This part carries a screw-holding nozzle down pockets 18 mm wide, and brings vacuum to it round a 7.94 mm rotating bit. At the front it takes the nozzle's 12.46 mm spigot, 18 mm long; measured from the nozzle's shoulder, the front face of its aluminium seat lies 177.5 mm behind, with an M16 x 1 thread 18.5 mm deep. Its depth must be adjustable by a few millimetres and locked by a nut 8 mm thick in front of the seat, it passes a guide of 16.5 mm bore, and it is replaced when worn, by hand tools from the side. The axial load is 36 N in normal work and 295 N if the mouth hits something, with rubbing on pocket walls; 150 a year.

A 16 mm outside leaves 1 mm a side in the pocket and clears the 16.5 mm guide. A 12 mm bore leaves an annulus of π/4 x (12² - 7.94²) = 64 mm² round the bit for the air.

I start from drawn 304 tube and turn only the ends. The front is bored 12.5 mm for 19 mm, so the nozzle's shoulder seats before its spigot bottoms. The total length is 193.5 mm, which puts 16 mm of thread in the seat. The thread is 28 mm long: seat, locknut and 4 mm spare for adjustment.

Two spanner flats, 14 mm apart and 8 mm long, sit just ahead of the thread where they can be reached from the side. They leave a 1 mm wall, the thinnest place, where 295 N on about 77 mm² is only 4 MPa. The outside is ground and hard-chromed, because bare 304 would gall where it rubs.

CAD program (CadQuery, mm):

```python
"""Vacuum tube."""

import cadquery as cq

SIDES = (-1, 1)
SLIP = 0.04  # off a shaft that slips or runs in its bore
NOZZLE_L = 28
NOZZLE_HEAD = 10
TUBE_L = 193.5
TUBE_D = 16
TUBE_BORE = 12
TUBE_SOCKET = 12.5
TUBE_THREAD = 28
TUBE_FLATS_AT, TUBE_FLATS, TUBE_FLATS_L = 156, 14, 8

SOCKET_L = NOZZLE_L - NOZZLE_HEAD + 1

tube = (
    cq.Workplane("XY")
    .polyline([
        (0, (TUBE_D - SLIP) / 2 - 0.3),
        (0.3, (TUBE_D - SLIP) / 2),
        (TUBE_L - TUBE_THREAD, (TUBE_D - SLIP) / 2),
        (TUBE_L - TUBE_THREAD, TUBE_D / 2),
        (TUBE_L - 0.7, TUBE_D / 2),
        (TUBE_L, TUBE_D / 2 - 0.7),
        (TUBE_L, TUBE_BORE / 2),
        (SOCKET_L, TUBE_BORE / 2),
        (SOCKET_L, TUBE_SOCKET / 2),
        (0.6, TUBE_SOCKET / 2),
        (0, TUBE_SOCKET / 2 + 0.6),
    ])
    .close()
    .revolve(360, (0, 0, 0), (1, 0, 0))
)

for s in SIDES:
    flat = (
        cq.Workplane("XY", origin=(TUBE_FLATS_AT, 0, s * TUBE_FLATS / 2))
        .rect(TUBE_FLATS_L, 2 * TUBE_D)
        .extrude(s * (TUBE_D - TUBE_FLATS / 2))
    )
    tube = tube.cut(flat)

result = tube
```
